- Job: middle bone of a robot finger; it also carries both end stops of the finger's travel.
- Datum in mm: middle joint (0, 0), X toward the tip joint, Y toward the palm side.
- M3 joints at (0, 0) and (38, 0). The neighbouring segments turn on the upper face, 0.5 mm away.
- A drive link on the lower face pushes on an M2 pin at (-19, -5.3) to fold the finger. The previous segment sweeps over the pin's upper end.
- Open stop: a 6 mm wide link passes 4.8 mm above the upper face. It must be halted when its centre line runs from (4, 7.7) to (31.9, -3.4).
- Closed stop: a fixed steel edge, 1.2 mm thick, lies along Y = 8.6 from X = 4 to 6.3. It pushes back with about 30 N.
- Dry indoor use; 3,200 a year, four to a hand.

Both stops can be had from a flat plate, so I laser cut this from 4 mm cast acrylic and drill the pin holes.

For the closed stop, the palm-side edge runs flat at Y = 8.6 and lands squarely on the steel. The contact is 2.3 x 1.2 mm, so 30 N gives about 11 MPa. For the open stop, an M2 screw stands through the plate at (24.5, 3.9). That is 4 mm from the link's centre line: half the link's width plus the screw's radius.

A tail reaches back to the drive link's pin, with at least 4 mm from pin centre to edge. Its screw head is sunk in the upper face, as the previous segment passes there. The tip joint has a 7.3 mm radius, which leaves nearly 6 mm of acrylic round the hole.

CAD program (CadQuery, mm):

```python
"""Middle segment."""

from math import cos, radians, sin
import cadquery as cq

PLATE = 4
M2_DRILL, M3_DRILL = 2.1, 3.1  # pivots drilled in the acrylic, for little play
SINK_D = 4
INSIDE_R = 1.5  # inside corners of the acrylic are rounded, so that cut edges don't crack


def polar(r, angle):
    return (r * cos(radians(angle)), r * sin(radians(angle)))


MIDDLE = 38
TAIL = polar(19.7, -164.5)
STOP = (24.5, 3.9)  # the tip link meets the stop screw when the finger is open
MIDDLE_EDGE = [(-19, -9.2), (38, -7), (38, 7), (13, 7), (8, 8.6), (-1, 8.6), (-21, -1.8)]  # the flat at Y = 8.6 is the pad that lands on the steel edge
SMALL_JOINT_R = 7.3
TAIL_R = 4


def edges_at(body, points):
    """The upright edges of a plate nearest to the given points."""
    return body.newObject([
        body.edges("|Z").edges(cq.selectors.NearestToPointSelector((x, y, PLATE / 2))).val()
        for x, y in points
    ])


joint = (MIDDLE, 0)

# the plate, with its outside corners rounded
plate = cq.Workplane("XY").polyline(MIDDLE_EDGE).close().extrude(PLATE)
plate = edges_at(plate, [p for p in MIDDLE_EDGE if p != (13, 7)]).fillet(1)

# discs around the tail and the joint
plate = plate.union(cq.Workplane("XY").pushPoints([TAIL]).circle(TAIL_R).extrude(PLATE))
plate = plate.union(cq.Workplane("XY").pushPoints([joint]).circle(SMALL_JOINT_R).extrude(PLATE))

# inside corners: the bend of the pad, then where the discs meet the edges
inside = [(13, 7), (35.93, 7), (36.2, -7.07), (-18.1, -9.165), (-20.47, -1.552)]
plate = edges_at(plate, inside).fillet(INSIDE_R)

# pivot holes; the sunk head lets the next layer pass
result = (
    plate.faces(">Z").workplane(origin=(0, 0, PLATE))
    .pushPoints([(0, 0), joint]).hole(M3_DRILL)
    .faces(">Z").workplane(origin=(0, 0, PLATE))
    .pushPoints([STOP]).hole(M2_DRILL)
    .faces(">Z").workplane(origin=(0, 0, PLATE))
    .pushPoints([TAIL]).cskHole(M2_DRILL, SINK_D, 90)
)
```
